A light-coloured ring is to frame the camera lens on the nose of a toy quadcopter and make the camera look bigger. It sits on a black ABS snout whose front is an oval of 16 x 11.6 mm; that front face is the datum. In it is an oval recess, 14 x 9.6 mm and 1.8 mm deep, and through the middle comes the lens barrel, 5.2 mm thick, which ends 0.6 mm in front of the face. The nose can take a bump in a crash, so the lens should not stand proud. The ring is never removed, and mustn't shade the picture. Quantity is 200,000 a year.

To keep the lens behind it, the ring must be thicker than the barrel's 0.6 mm of projection. At 1.1 mm its face stands 0.5 mm ahead of the lens, and the hole is countersunk at 90° so the rim doesn't cut into the view. The hole itself is 5.4 mm, 0.1 mm clear all round.

I mould it in silver-grey ABS. The colour goes right through, so scratches don't show as they would on paint, and it cements well to the ABS snout.

The outline, 15.4 x 11.2 mm, stays 0.2 to 0.3 mm inside the snout's edge, which hides small errors in placing. The front edge is rounded by 0.5 mm. An oval spigot behind, 13.8 x 9.4 mm and 1.6 mm long, enters the recess with 0.1 mm to spare per side. Being oval, it also sets the ring's angle. It ends 0.2 mm short of the bottom, which leaves room for cement.

The part in build123d (millimetres):

```python
"""Lens ring. z points the way the camera looks; the snout's front face, the datum, is at z = 6.4 (HEAD_SNOUT)."""

from functools import cache
from build123d import *

THIN = 1.1  # the ring's thickness in front of the snout
HEAD_SNOUT = 6.4
RING_W, RING_H = 15.4, 11.2
BARREL_D = 5.2


@cache
def make_lens_ring():
    face = HEAD_SNOUT + THIN
    with BuildPart() as ring:
        with BuildSketch(Plane.XY.offset(HEAD_SNOUT)):
            Ellipse(RING_W / 2, RING_H / 2)
        extrude(amount=THIN)
        fillet(ring.faces().sort_by(Axis.Z)[-1].edges(), 0.5)
        with BuildSketch(Plane.XY.offset(HEAD_SNOUT)):  # its spigot is cemented into the snout
            Ellipse((RING_W - 1.6) / 2, (RING_H - 1.8) / 2)
            Ellipse((RING_W - 3.6) / 2, (RING_H - 3.8) / 2, mode=Mode.SUBTRACT)
        extrude(amount=-1.6)
        with Locations((0, 0, face)):
            CounterSinkHole(BARREL_D / 2 + 0.1, BARREL_D / 2 + 0.5, counter_sink_angle=90)
    return ring.part


result = make_lens_ring()
```
